In a robot's arm this piece joins the upper arm's turning shaft to the elbow actuator.

Datum: the elbow's centre; x toward the hand of a straight arm, y toward the crook, z along the elbow's axis.
- Shaft: end face at x = -97, with a 16 mm spigot 2.5 mm long, five M3 threads and a 3 mm pin, 60 degrees apart on a 27 mm circle, with the pin 30 degrees from -z toward +y.
- Actuator: 57 mm across, back face at z = -33, four M3 threads on a 38 mm circle at 45 degrees, pin holes at x = 19 and -13.5.
- M3 threads for a lead clip and a guide at (-64, -15), (-41, -14) and (-41, -1).
- With the elbow folded, the forearm's servo comes to x = -53, y = 30, z = -14. A 25 mm finger gap must remain.
- Loads: 27 N m about the elbow's axis; 27 N m about x, from the drive that turns the shaft; 5.1 N m from weight at the shaft end.
- Two a year.

An L of plate and foot joins the two faces. It is milled from solid aluminium 7075-T6 in two set-ups, which keeps both faces square to each other; the foot is then drilled in a jig.

The finger gap shapes the plate. At the foot's full width of 38 mm it would end at y = 19, only √(11² + 19²) = 22 mm from the folded servo. Cut back to y = 4, it leaves √(26² + 19²) = 32 mm.

That makes the neck 23 mm wide and 7 thick. The elbow drive's peak bends it edgewise with 27,000 / (7 x 23² / 6) = 44 MPa, or about 59 MPa across the guide's two holes, which is slight for this alloy. The shaft's drive, blocked with the elbow bent, twists it with 27,000 / (0.27 x 23 x 7²) = 89 MPa in shear, under a third of the 290 MPa or so at which the alloy yields. Sag matters more. With the plate lying flat, the arm's weight tilts it by about 0.006 rad, or 2 mm at a hand 335 mm away, so it gets no thinner.

A round end, 48 mm across, backs the actuator. Two holes there hold pressed pins, and three tapped holes take the clip and the guide.

CAD program (OpenSCAD, mm):

```openscad
// Upper arm bone. Cut away on the crook's side, so that the roll servo passes it with room for a finger.

$fn = 96;

UPPER_ARM = 240;
DRIVE_L = 66;
OUTPUT_PCD = 27;
BACK_PCD = 38;
PILOT_D = 16;
DOWEL_D = 3;
DOWEL_FIT = 0.02;
HUB_D = 38;
ARM_HUB_L = 44;
BONE_T = 7;
TWIST_AT = 99;
CROOK_Y = 4;
CLEAR_M3 = 3.4;
TAP_M3 = 3;
LEAD_D = 5;
P_CLIP_TAB = 5;
ELBOW_REACH = UPPER_ARM - TWIST_AT - ARM_HUB_L - BONE_T;

DRIVE_Z = DRIVE_L / 2;
CRADLE_Z = [-DRIVE_Z - BONE_T, -DRIVE_Z];
BACK_DOWELS = [[BACK_PCD / 2, 0], [-OUTPUT_PCD / 2, 0]];
UPPER_ARM_CLIP = [-64, -HUB_D / 2 - 3.5];
GUIDE_SCREWS = [for (y = [-14, -1]) [-41, y]];

reach = ELBOW_REACH;
crook = CROOK_Y;
// The screw of the P-clip, and those of the guide
taps = [UPPER_ARM_CLIP + [0, LEAD_D / 2 + P_CLIP_TAB], each GUIDE_SCREWS];

foot = -reach - BONE_T;
half = HUB_D / 2;
fillet_r = 9;
eps = 0.1;

module pitch_circle(diameter, count, start = 0, first = 0) {
    for (k = [first : count - 1])
        rotate(start + 360 * k / count)
            translate([diameter / 2, 0])
                children();
}

// A hole through the bone's thickness, down from z = 0
module drill(d) {
    translate([0, 0, -BONE_T - eps])
        cylinder(d = d, h = BONE_T + 2 * eps);
}

module plan() {
    // Rounds the inner corners only
    offset(r = -fillet_r) offset(delta = fillet_r)
        union() {
            polygon([
                [foot, -half], [0, -half], [0, crook],
                [-reach, crook], [-reach, half], [foot, half]
            ]);
            circle(r = BACK_PCD / 2 + 5);
        }
}

module cradle_holes() {
    pitch_circle(BACK_PCD, 4, 45) drill(CLEAR_M3);
    for (p = BACK_DOWELS) translate(p) drill(DOWEL_D - DOWEL_FIT);  // pressed in
    for (p = taps) translate(p) drill(TAP_M3);  // M3
}

module hub_end_holes() {
    pitch_circle(OUTPUT_PCD, 6, 30, first = 1) drill(CLEAR_M3);
    rotate(30) translate([OUTPUT_PCD / 2, 0]) drill(DOWEL_D + DOWEL_FIT);  // clocking pin, slides
    drill(PILOT_D);
}

difference() {
    union() {
        translate([0, 0, CRADLE_Z[0]])
            linear_extrude(BONE_T) plan();
        translate([foot, -half, CRADLE_Z[0]])
            cube([BONE_T, HUB_D, half - CRADLE_Z[0]]);
    }
    translate([0, 0, CRADLE_Z[1]]) cradle_holes();
    translate([-reach, 0, 0]) rotate([0, 90, 0]) hub_end_holes();
}
```
